- Joins a thin steel dosing probe to its tube, and holds it in the machine so that clinic staff can change it.
- Datum: the seat, the top of a solder tag (11 across, hole 6.3), z = 0. The tag carries the probe's level signal, and the hub must press on it.
- Below the tag: a brass M6 insert from z = -0.5 to -8.5.
- The probe is 1.6 in diameter and 125 long; its tip must stand 127.5 below the seat.
- From above comes a 6-40 tube fitting, which seals on a flat floor 5 deep and needs 4 of thread.
- A circuit board's edge stands 6 behind the axis, just above the seat.
- Load: 50 N along the probe in a crash; 2 bar.
- Wetted by saline, serum and reagents.
- 400 a year.

Staff will change this with a spanner, so it is turned from 8 mm hexagon bar. Its corners reach 4.6 from the axis and pass the circuit board by 1.4. Saline and serum call for 316, the same as a probe can have, so the two braze well.

The hexagon's underside is the shoulder. It sets the tip's height and pinches the tag, both as the hub is tightened. A 4.8 relief, 1.5 long, ends the M6 thread short of it, so it seats fully.

The hexagon is only 2.5 high, because the 5 deep port runs on down inside the thread. The thinnest wall, between port and relief, is 0.65. The probe ends flush with the port's floor, 2.5 below the seat, which gives the 127.5. It is brazed over 5 mm: 50 N / (π x 1.6 x 5) = 2 MPa.

The part in FreeCAD (millimetres):

```python
"""Probe hub. Brazed on the probe, which ends flush with the floor of its port. z = 0 is the shoulder that sets the probe's height and pinches the level lead's tag."""

import math
import FreeCAD as App
import Part
from FreeCAD import Vector

PROBE_D = 1.6
HUB_HEAD, HUB_THREAD, HUB_RELIEF = (8, 2.5), (6, 7.5), (4.8, 1.5)  # across flats or diameter, and length
HUB_PORT = (3.5, 0.635)
PORT_DEPTH = 5
UP = Vector(0, 0, 1)
DOWN = Vector(0, 0, -1)


def sin(degrees):
    return math.sin(math.radians(degrees))


def cos(degrees):
    return math.cos(math.radians(degrees))


def outline(points):
    """A polygon of points, as a face."""
    return Part.Face(Part.makePolygon(points + points[:1]))


def bore(point, way, d, depth):
    return Part.makeCylinder(d / 2, depth, point, way)


def spun(profile):
    """Revolves (radius, z) corners about z."""
    return outline([Vector(r, 0, z) for r, z in profile]).revolve(Vector(0, 0, 0), UP, 360)


def hexagon(flats, z, height):
    corners = [Vector(flats / 2 / cos(30) * cos(60 * k), flats / 2 / cos(30) * sin(60 * k), z) for k in range(6)]
    return outline(corners).extrude(UP * height)


(flats, height), (d, length), (neck, relief), (port, pitch) = HUB_HEAD, HUB_THREAD, HUB_RELIEF, HUB_PORT
top = Vector(0, 0, height)

hub = hexagon(flats, 0, height)
hub = hub.fuse(spun([(0, -length), (d / 2 - 0.6, -length), (d / 2, 0.6 - length), (d / 2, -relief), (neck / 2, -relief), (neck / 2, 0), (0, 0)])).removeSplitter()
hub = hub.cut(bore(top, DOWN, port, PORT_DEPTH - 1))
hub = hub.cut(bore(top, DOWN, round(port - pitch, 1), PORT_DEPTH))
hub = hub.cut(bore(top, DOWN, PROBE_D + 0.05, height + length))

result = hub
Part.show(result)
```
